Each of a pipe crawler's four wheels has its own stub axle, which runs from the dry hull out into sewage. Please design it; we build 600 a year.

The datum is the inboard face of the outer bearing (15 x 32 x 9 mm), and plus is outward. Outside the bearing sit a seal sleeve of 15 mm bore, from 9 to 22, and the wheel's hub, also 15 mm, from 22 to 84. The hub has a 5 x 5 x 25 key from 26 to 51. A washer on the hub's end clamps hub, sleeve and bearing inward.

Inboard, a chain sprocket of 15 mm bore lies from -1.5 to -11. Next to it, the front axles have a sleeve to -35, and the rear ones a gear to -21 and a plain sleeve from there to -35. Sprocket and gear, or sprocket and front sleeve, share a 5 x 5 x 18 key from -2 to -20. The inner bearing, 12 x 24 x 6 mm, lies from -35 to -41.

Peak torque is 15 N m. For a moment one wheel may carry the whole 250 N of weight, 82 mm out.

Everything on this axle slides on from one end or the other, so it needs a stop in the middle. A collar of 19 mm, 1.5 mm thick, parts the outer bearing from the sprocket and takes the clamping force.

The weight bends the axle at the bearing's middle with 250 N x 77.5 mm = 19 N m, which is 58 MPa at 15 mm. The torque puts 15 / 0.0075 = 2000 N on a key. In the sprocket only 6.5 mm of straight key bears, 3 mm deep in the axle: about 100 MPa. Stainless 303 takes both, turns freely and suits the wet end. It needn't be hardened, as the seals run on their own sleeve.

The outer bearing's seat is a full 15 mm. The other 15 mm lengths are 0.04 under, so that parts slide on. The seal sleeve is set with retaining compound, which keeps sewage from creeping through that gap into the hull. The inner end steps down to 12 mm for its bearing. The outer end stops 0.5 mm short of the hub, so the washer presses on the hub, and takes an M6 thread 13 mm deep.

The model, in build123d:

```python
"""Axle. Z runs outward along it, from the middle of the crawler's body; the brief's datum, the outer bearing's inboard face, is at Z = 43."""

from collections import namedtuple
from math import acos, atan2, cos, hypot, pi, radians, sin, tan
from build123d import *

TYRE_X = 115
WEB_FROM = 6
AXLE_D, COLLAR_X = 15, (41.5, 43)
TRACK_X = (52, 65)
AXLE_KEYS = [(23, 41), (69, 94)]  # DIN 6885 5 x 5
FIT = 0.04
SLIDE = 0.02  # one ring of each bearing slides, so that no press goes through its balls
RIB_W = 8
PITCH = {1.6: 0.35, 2: 0.4, 2.5: 0.45, 3: 0.5, 4: 0.7, 5: 0.8, 6: 1, 8: 1.25, 12: 1.5, 20: 1.5}
PX = (1, 0, 0)
MZ = (0, 0, -1)
CUT = Mode.SUBTRACT


def at_x(x):
    """Sketch plane with Y to the right and Z up; it extrudes toward +X."""
    return Plane.YZ.offset(x)


def outline(plane, corners):
    """A polygon; a third number at a corner is its radius."""
    with BuildSketch(plane) as sketch:
        with BuildLine():
            Polyline(*[c[:2] for c in corners], close=True)
        make_face()
        for c in corners:
            if len(c) > 2:
                fillet(sketch.vertices().sort_by_distance((c[0], c[1], 0))[0], c[2])
    return sketch.sketch


def wrapped(plane, circles, grow=0):
    """The taut outline round circles (x, y, r) that are listed anticlockwise."""
    normals = [atan2(b[1] - a[1], b[0] - a[0]) - acos((a[2] - b[2]) / hypot(b[0] - a[0], b[1] - a[1])) for a, b in zip(circles, circles[1:] + circles[:1])]
    on = lambda c, t: (c[0] + (c[2] + grow) * cos(t), c[1] + (c[2] + grow) * sin(t))
    with BuildSketch(plane) as sketch:
        with BuildLine():
            for k, c in enumerate(circles):
                a, b = normals[k - 1], normals[k]
                ThreePointArc(on(c, a), on(c, a + (b - a) % (2 * pi) / 2), on(c, b))
                Line(on(c, b), on(circles[(k + 1) % len(circles)], b))
        make_face()
    return sketch.sketch


def broken(profile, edge=0.4):
    """A turned profile (r, z), listed anticlockwise, with a lead-in chamfer on each square outside corner."""
    out = []
    for a, b, c in zip(profile[-1:] + profile, profile, profile[1:] + profile[:1]):
        u, v = Vector(*b) - Vector(*a), Vector(*c) - Vector(*b)
        size = min(edge, u.length / 3, v.length / 3)
        if b[0] > 0 and u.cross(v).Z > 0 and abs(u.dot(v)) < 1e-6 and size >= 0.2:
            out += [tuple(Vector(*b) - u.normalized() * size)[:2], tuple(Vector(*b) + v.normalized() * size)[:2]]
        else:
            out.append(b)
    return out


def stepped(outside, inside=()):
    """The profile of a round piece. Each list runs z, d, z, d, ..., z from the low end; a d of 0 inside is solid."""
    points = lambda s: [p for k in range(1, len(s), 2) for p in ((s[k] / 2, s[k - 1]), (s[k] / 2, s[k + 1]))]
    return points(outside) + (points(inside) or [(0, outside[0]), (0, outside[-1])])[::-1]


def turn(profile, edge=0.4, mode=Mode.ADD):
    revolve(outline(Plane.XZ, broken(profile, edge) if edge else profile), Axis.Z, mode=mode)


Hole = namedtuple("Hole", "kind d depth way at through")


def holes(kind, d, depth, way, places, through=False):
    """kind: drill (ends in the point), dimple (likewise, of a jobber drill), flat (flat bottom), ream, bore (seats, with a lead-in) or tap (d is the thread)."""
    return [Hole(kind, d, depth, way, at, through) for at in places]


def drilled(h):
    """Diameter and full depth of the drill that goes before a tap or reamer."""
    if h.kind == "tap":
        return round(h.d - PITCH[h.d], 2), h.depth + (0 if h.through else 1.5 * PITCH[h.d] + 0.1)
    if h.kind == "ream":
        return round(h.d - 0.2, 1), h.depth + (0 if h.through else 0.6)
    return h.d, h.depth


def drill(table):
    for kind in dict.fromkeys((h.kind, h.d) for h in table):
        tools = []
        for h in (h for h in table if (h.kind, h.d) == kind):
            core, deep = drilled(h)
            lead = {"bore": 0.5, "ream": 0.3}.get(h.kind, 0)
            side = ([(h.d / 2 + lead, 0)] if lead else []) + [(h.d / 2, lead), (h.d / 2, h.depth)]
            if deep > h.depth:
                side += [(core / 2, h.depth), (core / 2, deep)]
            point = 0 if h.through or h.kind in ("flat", "bore") else core / 2 * tan(radians(31 if h.kind == "dimple" else 20))
            face = Face(Wire.make_polygon([(r, 0, z) for r, z in [(0, 0), *side, (0, deep + point)]]))
            tools.append(Solid.revolve(face, 360, Axis.Z).moved(Plane(h.at, z_dir=h.way).location))
        add(tools, mode=CUT)


def key_seat(d, width, deep, z0, z1):
    """A closed seat on the +X side of a shaft along Z."""
    extrude(wrapped(at_x(d / 2 - deep), [(0, z0 + width / 2, width / 2), (0, z1 - width / 2, width / 2)]), deep + 1, dir=PX, mode=CUT)


SPACER_END = TYRE_X + WEB_FROM
AXLE_TIP = SPACER_END + 5.5
AXLE = stepped([2.3, 12 - SLIDE, RIB_W, AXLE_D - FIT, COLLAR_X[0], 19, COLLAR_X[1], AXLE_D, TRACK_X[0], AXLE_D - FIT, AXLE_TIP])
AXLE_HOLES = holes("tap", 6, 13, MZ, [(0, 0, AXLE_TIP)])

with BuildPart() as axle:
    turn(AXLE)
    for z0, z1 in AXLE_KEYS:
        key_seat(AXLE_D, 5, 3, z0, z1)
    drill(AXLE_HOLES)

result = axle.part
```
